Inside a prosthetic foot, an M6 × 12 bolt clamps two carbon springs together, and this part receives its thread from below. Take the plane where the springs touch as datum. The lower spring is 5.3 mm thick and can be machined to suit; its outer edge is 15.5 mm from the bolt's axis, and its front end 11.5 mm.

The bolt comes from above and reaches 5.1 mm below the datum. Its 8 N m of torque gives 6.7 kN of preload, and the part must be held from below meanwhile. A foot shell rubs on the lower spring's underside, so nothing may stand proud of it. Shoes get wet. Each foot has two such bolts, so 2,400 are needed a year.

With only 5.3 mm of depth, a normal nut would stand proud. This one is a countersunk sleeve 4.9 mm long: it stops 0.2 mm short of the joint, so the clamp force goes through the laminate, and ends 0.2 mm inside the underside. The bolt's tip finishes level with it, with about four full turns of thread engaged. But an M6 × 12 bolt may be up to 0.35 mm overlong, which would put its tip 0.15 mm proud of the underside. Lay a straightedge across once the bolt is tight, and change any bolt that touches it for an M6 × 12 that measures shorter. Don't fit an M6 × 10: it would engage only about two turns.

The 16 mm head has a shallow 120° cone, because a steep one would wedge the plies apart. Over a 9.5 mm hole it bears on about 118 mm² after the notches, so 6.7 kN gives 57 MPa. The sleeve is 9.3 mm across, leaving 1.65 mm of wall outside the thread.

Two 3 mm notches in the rim take a pin spanner from below, but not one with plain 3 mm pegs: on the notches' 14.5 mm centres these strike the countersink in the laminate before they enter. The pegs' ends must be ground to the cone's slope, 30° from flat and shorter on the outer side; they then reach about 0.7 mm into the notches. Cold-drawn 316 gives the thin sleeve a proof stress of 500 MPa and resists water. It is turned and tapped from bar, then notched on a mill.

The part in build123d (millimetres):

```python
"""Sleeve nut.

z = 0 is the head's lower face, 5.1 mm below the plane where the springs touch; +z points up to that plane.
The heel spring is the lower of the two springs, the keel the upper one.
"""

from math import radians, tan
from build123d import *

GLASS_T, WEAVE_T, PLY_T = 0.05, 0.2, 0.2  # cured: 50 g/m2 E-glass, 200 g/m2 3K plain weave, 200 g/m2 T700 tape
HEEL_PLIES = {"seat": 24, "crest": 29, "pad": 17, "tip": 12}


def laminate(plies):
    """The cured thickness over so many unidirectional plies."""
    return 2 * (GLASS_T + WEAVE_T) + plies * PLY_T


HEEL_T = laminate(HEEL_PLIES["seat"])
BOLT_D = 6
SLEEVE_HOLE, SLEEVE_PLAY, SLEEVE_SHORT = 9.5, 0.2, 0.2  # the sleeve stays in the heel spring and stops short of the keel
NUT_D, NUT_CONE, NUT_RIM = 16, 120, 0.4  # a shallow cone, which does not wedge the plies apart
NUT_SUNK, NUT_LEAD = 0.2, 0.3  # nut and bolt end inside the heel spring's underside, so no steel touches the foot shell
NOTCH_W, NOTCH_PITCH = 3, 14.5  # two notches in the rim, for the pegs of a pin spanner
NUT_L = HEEL_T - NUT_SUNK - SLEEVE_SHORT
SLEEVE_R, CONE_SLOPE = (SLEEVE_HOLE - SLEEVE_PLAY) / 2, tan(radians(90 - NUT_CONE / 2))
NUT_HEAD = NUT_RIM + (NUT_D / 2 - SLEEVE_R) * CONE_SLOPE

with BuildPart() as nut:
    with BuildSketch(Plane.XZ):
        Polygon((0, 0), (NUT_D / 2, 0), (NUT_D / 2, NUT_RIM), (SLEEVE_R, NUT_HEAD), (SLEEVE_R, NUT_L), (0, NUT_L), align=None)
    revolve(axis=Axis.Z)
    chamfer(nut.edges().sort_by(Axis.Z)[-1], NUT_LEAD)
    with BuildSketch(), PolarLocations((NOTCH_PITCH + NOTCH_W) / 2, 2):
        SlotCenterToCenter(NOTCH_W, NOTCH_W)
    extrude(amount=NUT_HEAD, mode=Mode.SUBTRACT)
    with Locations((0, 0, NUT_L)):
        CounterSinkHole(BOLT_D / 2, BOLT_D / 2 + NUT_LEAD, counter_sink_angle=90)

result = nut.part
```
